Design the inner half of a toy robot's right thigh; 60,000 a year. The joint with the outer half leans 8.7 degrees inward towards the top. From the knee's middle, the hip axis is 41 mm up: a 6 mm steel journal from 21.6 inward to 2.7 outward, where the pin's 8.6 head bears in the outer half. Sixteen behind it a 5 mm stud must stop the swing at 10 degrees each way; 12.5 ahead, 15.5 inward, a 6 mm ball, cut to 3.8 thick, drives the thigh. A motor plug of 5.8 x 4.5 passes 5.2 to 11.6 behind the hip, and its leads run on down through the knee. The shin's fork is 19.6 wide between cheeks 28 across, with a post that is 9 thick at the inner one; a link 5 x 3.6 runs up 16 behind, 5 to 8.6 inward. The shin's lug, which reaches 23.4 back and 6.6 up, holds the link's lower eye. A spring pushes back with 2 N, 19 below and 2.2 inward. The outer half's screw bosses, 5.4 thick, are at 8.5 ahead, 30.5 up and 6.6 ahead, 7 down, and end 1 and 1.8 outward. In front, a knee pad's T-shaped tab, 2.6 thick, is caught in the joint: its neck, 8 high, from 13 to 21 up, and its head, 13 high, behind the wall. A kicked foot puts 150 N on the knee and 50 on the stop.

All pivots are parallel although the shell leans, so the mould draws along the pivots and parts on the sloping joint. That lets one ABS injection moulding carry its bearings without slides.

The hip runs in an unsplit tube about 24 mm long that stands past the joint. Its bore is 6.15 mm for the first 3 mm at the inner end, where it carries the journal, and opens to 6.55 at the outer, where the pin's head in the outer half takes over. Behind it a curved slot 5.5 mm wide gives the stud its 10 degrees each way, and its ends are the stops. Ahead, a drafted socket, about 6.3 mm high where the ball lies, takes it with 0.3 mm of play.

At the knee this half forms its share of a round tongue with a 9.15 mm bore, reaching 9.5 mm inward to clear the fork. A nose below it takes the spring.

The shell is open behind the knee where the link comes out, so a gusset, 0.9 mm thick at its edge and 1.3 at its foot, ties the tongue's rear wall to the shell above. A window of 6.6 x 5.6 mm passes the plug. Tubes for two 2.6 mm screws reach over the outer half's bosses and centre it.

The knee pad's tab stands square to the sloping joint, so along the draw a slot with a square lower end would be undercut there by 0.2 mm. That end therefore opens downward by 0.25 mm at the joint, tapering to nothing at the slot's floor.

The part in FreeCAD (millimetres):

```python
"""Right thigh inner, from the knee's middle: x to the rear, y up, z inward. It is drawn as the left one, with z outward, and mirrored at the end."""

import FreeCAD as App
import Part
from FreeCAD import Vector
import math

WALL = 1.8
DRAFT, PIN_DRAFT = 3, 0.7  # degrees: shells; bosses and ribs
FAR = 50  # beyond the crown of every shell
BOSS, TUBE, SEAT = 5.4, 8.6, 1.6  # a screw's boss, the tube round its well, the floor under its head
SCREW_CLEAR, SCREW_WELL = 2.9, 5.3  # a screw's clearance hole and the well for its head

LEG_X, KNEE_Z, THIGH_L, LINK_X, STRIDE = 45.2, 120, 41, 16, 10
SHIN_SPLAY, THIGH_SPLAY = 1.6, 8.7
MOUNT_OUT = 20.25
HIP_JOURNAL = 6
HIP_PIN_END = 44.5
LINK_STUD = 5
LINK_W = 5
LINK_Z = -8.6
PIN_PLAY = 0.15
PLUG_WAY = (5.2, 11.6, 5.4)  # behind the hip's axis, from, to and height: it passes a JST PH plug of 5.8 x 4.5
ROCKER_AHEAD = 12.5
ROCKER_ARM = 26.3
ROCKER_BALL = 6
ROCKER_T = 3.8
NOSE_ARM = 19
NOSE_HALF = 1.8
KNEE_SPRING_Z = -2.2

# A row is (place along it, near edge, far edge, depth from the parting)
THIGH = [(0.5, -17.4, 19, 18.6), (15, -20, 22.6, 18.4), (28, -20.5, 23.4, 16.9), (41, -18, 23.4, 15.1), (50, -12.5, 20.6, 12.8), (53.2, -7.5, 11, 9.5)]
THIGH_CUT = (0.46, 0.45, 0.4, 0.4)  # share of half the width and of the depth that a corner facet takes
THIGH_SOFT = 0.3  # share of each facet that is rounded off
THIGH_CROWN = 0.03
THIGH_FLAT = 0.33  # share of the crown that is level
THIGH_SCREWS = [(-8.5, 30.5, 1), (-6.6, -7, 1.8)]  # x, y, height at which the halves meet
KNEE_R = 14.3
TONGUE_HALF = 9.5
KNEE_BORE = 9.15
HOLLOW_AT, LEAD_X = (10.3, 10), 7.2  # corner of the hollow behind the knee, where the link comes out; the leads' channel in the tongue
GUSSET_X, GUSSET_T, GUSSET_TOP, GUSSET_FOOT = 9.2, 0.9, (14, -3), (32, -22)  # its middle, its thickness, and (y, z) of its slope's ends
PAD_LOW, PAD_HIGH = (-16.9, 0.3), (-19.3, 28)  # ends of the knee pad's back
PAD_TAB, PAD_TAB_T = (13, 21), 2.6
PAD_TAB_OPEN = 0.25  # at the joint, the lower end of the tab's slot lies so much lower than at its floor


def tan(degrees):
    return math.tan(math.radians(degrees))


def polar(radius, degrees, about=(0, 0)):
    return about[0] + radius * math.cos(math.radians(degrees)), about[1] + radius * math.sin(math.radians(degrees))


def rect(x0, x1, y0, y1):
    return [(x0, y0), (x1, y0), (x1, y1), (x0, y1)]


def grown(points, by):
    """An outline moved outward."""
    after = [*points[1:], points[0]]
    turn = math.copysign(1, sum(a[0] * b[1] - a[1] * b[0] for a, b in zip(points, after)))
    outs = [Vector(b[1] - a[1], a[0] - b[0], 0).normalize() * turn for a, b in zip(points, after)]
    moved = []
    for p, m, n in zip(points, [outs[-1], *outs], outs):
        step = (m + n) * (by / (1 + m.dot(n)))
        moved.append((p[0] + step.x, p[1] + step.y))
    return moved


def faceted(low, high):
    """A solid with flat faces between two rings of points."""
    sides = [[low[k - 1], low[k], high[k], high[k - 1]] for k in range(len(low))]
    faces = [Part.Face(Part.makePolygon([*f, f[0]])) for f in (low, high, *sides)]
    return Part.makeSolid(Part.makeShell(faces))


def block(points, z0, z1, draft=PIN_DRAFT):
    """An outline at z0 extruded to z1, narrowing by the draft."""
    return faceted([Vector(*p, z0) for p in points], [Vector(*p, z1) for p in grown(points, -abs(z1 - z0) * tan(draft))])


def post(at, d, z0, z1, draft=PIN_DRAFT):
    """A round post, d across at z0, narrowing toward z1 by the draft."""
    high = abs(z1 - z0)
    foot = Vector(at[0], at[1], min(z0, z1))
    if not draft:
        return Part.makeCylinder(d / 2, high, foot)
    r0, r1 = d / 2, d / 2 - high * tan(draft)
    return Part.makeCone(r0, r1, high, foot) if z1 > z0 else Part.makeCone(r1, r0, high, foot)


def turned(profile, at):
    """A profile of (radius, height) revolved about an upright axis."""
    points = [Vector(at[0] + r, at[1], h) for r, h in profile]
    return Part.Face(Part.makePolygon([*points, points[0]])).revolve(Vector(at[0], at[1], 0), Vector(0, 0, 1), 360)


def softened(points, soft):
    """A curve along a row of corners, each rounded off."""
    poles = [points[0]]
    for before, corner, after in zip(points, points[1:], points[2:]):
        poles += [corner + (before - corner) * soft, corner, corner + (after - corner) * soft]
    poles.append(points[-1])
    spans = len(poles) - 3
    curve = Part.BSplineCurve()
    curve.buildFromPolesMultsKnots(poles, [4] + [1] * (spans - 1) + [4], [float(k) for k in range(spans + 1)], False, 3)
    return curve.toShape()


def flowing(rows, steps=12):
    """Close rows on a curve that passes through the given ones and never overshoots them."""
    spans = [math.hypot(b[0] - a[0], max(abs(v - u) for u, v in zip(a[1:], b[1:]))) for a, b in zip(rows, rows[1:])]
    rates = [[(v - u) / s for u, v in zip(a, b)] for a, b, s in zip(rows, rows[1:], spans)]
    slopes = [rates[0], *([2 * p * q / (p + q) if p * q > 0 else 0 for p, q in zip(a, b)] for a, b in zip(rates, rates[1:])), rates[-1]]
    return [[(1 + 2 * t) * (1 - t) ** 2 * a + t * (1 - t) ** 2 * s * p + t * t * (3 - 2 * t) * b + t * t * (t - 1) * s * q
             for a, b, p, q in zip(rows[k], rows[k + 1], slopes[k], slopes[k + 1])]
            for k, s in enumerate(spans) for t in (i / steps for i in range(steps))] + [list(rows[-1])]


def between(rows, marks, mark):
    k = min(max(sum(m <= mark for m in marks) - 1, 0), len(rows) - 2)
    t = min(max((mark - marks[k]) / (marks[k + 1] - marks[k]), 0), 1)
    return [u + (v - u) * t for u, v in zip(rows[k], rows[k + 1])]


def laid(wall):
    """The rows of the surface that lies a wall's thickness inside the thigh."""
    rows = flowing(THIGH)
    marks = [r[0] for r in rows]
    first, last = marks[0] + wall, marks[-1] - wall
    out = []
    for at in [first + (last - first) * k / 120 for k in range(121)]:
        near = [(between(rows, marks, at + wall * math.sin(k * math.pi / 16)), wall * math.cos(k * math.pi / 16)) for k in range(-7, 8)]
        out.append([at, max(r[1] + w for r, w in near), min(r[2] - w for r, w in near), min(r[3] - w for r, w in near)])
    run = [0]
    for a, b in zip(out, out[1:]):
        run.append(run[-1] + math.dist(a, b))
    count = min(max(round(run[-1] / 5), 8), 16)
    return [between(out, run, run[-1] * k / count) for k in range(count + 1)]


def body(wall=0):
    """The thigh lofted on the inner side of the parting and drafted all round; with a wall, the room in it. A skirt reaches past the parting."""
    rows, lean = laid(wall), tan(DRAFT)
    skirt = 1 + (0.137 * sum(THIGH[0]) + 0.31 * wall) % 1  # no two skirts end in one plane
    first, last = rows[0][0], rows[-1][0]
    a_wide, a_deep, b_wide, b_deep = THIGH_CUT
    sections = []
    for at, a, b, deep in rows:
        near = deep * (1 - THIGH_CROWN)
        start, end = a + (b - a) / 2 * a_wide, b - (b - a) / 2 * b_wide
        crown = [(start + (end - start) * t, deep) for t in ((1 - THIGH_FLAT) / 2, (1 + THIGH_FLAT) / 2)]
        corners = [(a - skirt * lean, -skirt), (a + lean * near * (1 - a_deep), near * (1 - a_deep)), (start, near), *crown,
                   (end, near), (b - lean * near * (1 - b_deep), near * (1 - b_deep)), (b + skirt * lean, -skirt)]
        tip = lean * (first + last - 2 * at) / (last - first)
        points = []
        for x, v in corners:
            y = at + v * tip
            points.append(Vector(x, y, -v - y * tan(THIGH_SPLAY)))
        sections.append(Part.Wire([softened(points, THIGH_SOFT), Part.makeLine(points[-1], points[0])]))
    return Part.makeLoft(sections, True, False, False, 8)


def column(points, draft=2, start=-9):
    """An outline on the parting, raised past the crown."""
    return block(grown(points, -start * tan(draft)), -start, -FAR, draft)


def well(at, floor):
    """A screw's clearance hole through the floor that ends at that height, and the well for its head."""
    under, mouth, hole, head = floor - SEAT, -FAR, SCREW_CLEAR / 2, SCREW_WELL / 2
    return turned([(0, floor), (hole, floor), (hole, under), (head, under), (head + abs(mouth - under) * tan(PIN_DRAFT), mouth), (0, mouth)], at)


def around(at, wide, high):
    return rect(at[0] - wide / 2, at[0] + wide / 2, at[1] - high / 2, at[1] + high / 2)


def seam(y):
    """Where the shin's parting lies at a height."""
    return -y * tan(SHIN_SPLAY)


KNEE_X = LEG_X + seam(KNEE_Z)


def plug_way(y=0):
    return rect(*PLUG_WAY[:2], y - PLUG_WAY[2] / 2, y + PLUG_WAY[2] / 2)


def knee_hollow(more=0):
    """Where the shin's lug and the link's eye lie behind the thigh."""
    return column(grown(rect(HOLLOW_AT[0], 40, -25, HOLLOW_AT[1]), more), -2)


def knee_arch(more=0):
    """Where the shin's cheek takes the thigh's place."""
    return post((0, 0), 2 * (KNEE_R + 0.7 + more), more - TONGUE_HALF, -FAR, -2)


def pad_flat(more=0):
    """Where the knee pad lies on the thigh."""
    (x0, y0), (x1, y1) = PAD_LOW, PAD_HIGH
    return column(grown([(-30, y0 - 3), (x0 + 0.35, y0 - 3), (x1 + 0.1, y1 + 0.2), (-30, y1 + 0.2)], more), -1, -12)


def pad_seat():
    """The frame of the knee pad's back on the thigh's parting."""
    (x0, y0), (x1, y1) = PAD_LOW, PAD_HIGH
    lean = App.Placement(Vector(0, 0, 0), App.Rotation(Vector(1, 0, 0), -THIGH_SPLAY))
    back = App.Placement(Vector(x0, y0, 0), App.Rotation(Vector(0, 0, 1), math.degrees(math.atan2(x0 - x1, y1 - y0))))
    return lean * back


def make_skin():
    """The outside of the half shell."""
    skin = body().cut([knee_arch(), pad_flat()])
    skin = skin.fuse(post((0, 0), 2 * KNEE_R + 0.3, 4, -(TONGUE_HALF + 0.01), 2)).removeSplitter()
    skin = skin.cut(knee_hollow())
    nose = [(-NOSE_HALF, 1 - KNEE_R), (-NOSE_HALF, -NOSE_ARM - 2.8), (0.4, -NOSE_ARM - 2.8), (NOSE_HALF, -NOSE_ARM + 1), (NOSE_HALF, 1 - KNEE_R)]
    skin = skin.fuse(block(grown(nose, 0.04), 4, KNEE_SPRING_Z - 3.4, 0.6)).removeSplitter()  # the knee spring bears on it
    beyond = Part.makeBox(200, 200, 100, Vector(-100, -100, 0)).rotated(Vector(0, 0, 0), Vector(1, 0, 0), -THIGH_SPLAY)
    return skin.cut(beyond)


def make_room(hip, ball):
    """What the core takes out of the half shell."""
    room = body(WALL).cut([knee_arch(WALL), pad_flat(WALL)])
    room = room.fuse(post((0, 0), 2 * (KNEE_R - WALL) + 0.3, 5, -(TONGUE_HALF - WALL + 0.01), 2)).removeSplitter()
    link_way = block(rect(LINK_X - LINK_W / 2 - 0.9, 30, 5, 16), 6, LINK_Z - 0.7, 1)
    room = room.cut(knee_hollow(WALL).cut(link_way))
    room = room.fuse(post((0, 0), KNEE_BORE, 0, -(TONGUE_HALF + 1), 0)).removeSplitter()
    room = room.cut(block(rect(KNEE_BORE / 2 + 0.3, KNEE_BORE / 2 + 1.3, -6, 6), 6, -12, -0.6))  # it keeps the leads from the knee's post

    deep = PAD_TAB_T / 2 + 0.1
    slot = [[Vector(*p, -z) for p in rect(-1, 3, PAD_TAB[0] - 0.1 - PAD_TAB_OPEN * (1 - z / deep), PAD_TAB[1] + 0.1)] for z in (-2.5, deep)]
    # square to the joint, but for the lower end, which would be undercut along the draw
    room = room.fuse(faceted(*slot).transformed(pad_seat().toMatrix())).removeSplitter()

    room = room.cut(block(around(ball, 8, ROCKER_BALL + 3.6), ROCKER_ARM + 2.4 - KNEE_X, -FAR, -0.6))
    room = room.fuse([
        block(around(ball, ROCKER_T + 1.5, ROCKER_BALL + 0.5), -4, MOUNT_OUT - KNEE_X, 0.6),  # socket of the rocker's ball
        block(grown(plug_way(THIGH_L), 0.1), -12, -25, 0),  # the harness comes in here, and leaves by a notch
        block(rect(LEAD_X - 1, LEAD_X + 0.9, -15, -8), 5, -1.6, 1),
    ]).removeSplitter()
    gusset = [[Vector(*p, z) for p in grown(rect(GUSSET_X - GUSSET_T / 2, GUSSET_X + GUSSET_T / 2, HOLLOW_AT[1] + 1, y), (GUSSET_TOP[1] - z) * tan(0.6))]
              for y, z in (GUSSET_FOOT, GUSSET_TOP)]
    room = room.cut(faceted(*gusset))  # it carries the link's reaction from the tongue's rear wall over the arch into the shell

    # the link's slot: its ends stop the stride
    swing, half = STRIDE - math.degrees(0.25 / LINK_X), (LINK_STUD + 0.5) / 2
    inner, outer = [[Vector(*polar(r, a, hip), -10) for a in (-swing, 0, swing)] for r in (LINK_X - half, LINK_X + half)]
    low = Vector(*polar(half, -swing - 90, polar(LINK_X, -swing, hip)), -10)
    high = Vector(*polar(half, swing + 90, polar(LINK_X, swing, hip)), -10)
    arcs = [Part.Arc(*outer), Part.Arc(outer[2], high, inner[2]), Part.Arc(*reversed(inner)), Part.Arc(inner[0], low, outer[0])]
    stride = Part.Face(Part.Wire([a.toShape() for a in arcs])).extrude(Vector(0, 0, -15))
    return room.fuse(stride).removeSplitter()


def make_left_thigh_inner():
    hip, ball = (0, THIGH_L), (-ROCKER_AHEAD, THIGH_L)
    bore, bearing, tip, tube = (HIP_JOURNAL + PIN_PLAY) / 2, MOUNT_OUT + 3.2 - KNEE_X, HIP_PIN_END - 0.15 - KNEE_X, HIP_JOURNAL + 3.6
    seams = [-s[1] * tan(THIGH_SPLAY) for s in THIGH_SCREWS]

    # tubes round the screws, whose tips reach over and centre on the other half's bosses
    skin = make_skin().fuse([post(s, TUBE - 0.4, z - 1.5, s[2] + 1) for s, z in zip(THIGH_SCREWS, seams)]).removeSplitter()
    skin = skin.cut([post(s, BOSS + 0.2, s[2], s[2] + 1.5, -4) for s in THIGH_SCREWS])
    tubes = [post(s, TUBE - 0.1, z + 3, -FAR, -1.1).rotated(Vector(s[0], s[1], 0), Vector(0, 0, 1), 225)  # seams toward the front wall
             for s, z in zip(THIGH_SCREWS, seams)]
    shell = skin.cut(make_room(hip, ball).cut(tubes))

    # the hip's tube ends within the crown's wall
    shell = shell.fuse(post(hip, tube, tip, -20.1, -0.6)).removeSplitter()
    hip_bore = turned([(0, -FAR), (bore, -FAR), (bore, bearing), (bore + 0.2, tip), (0, tip)], hip)
    return shell.cut([hip_bore, *(well(s, s[2]) for s in THIGH_SCREWS)]).removeSplitter()


piece = make_left_thigh_inner()

result = piece.mirror(Vector(0, 0, 0), Vector(0, 0, 1))
Part.show(result)
```
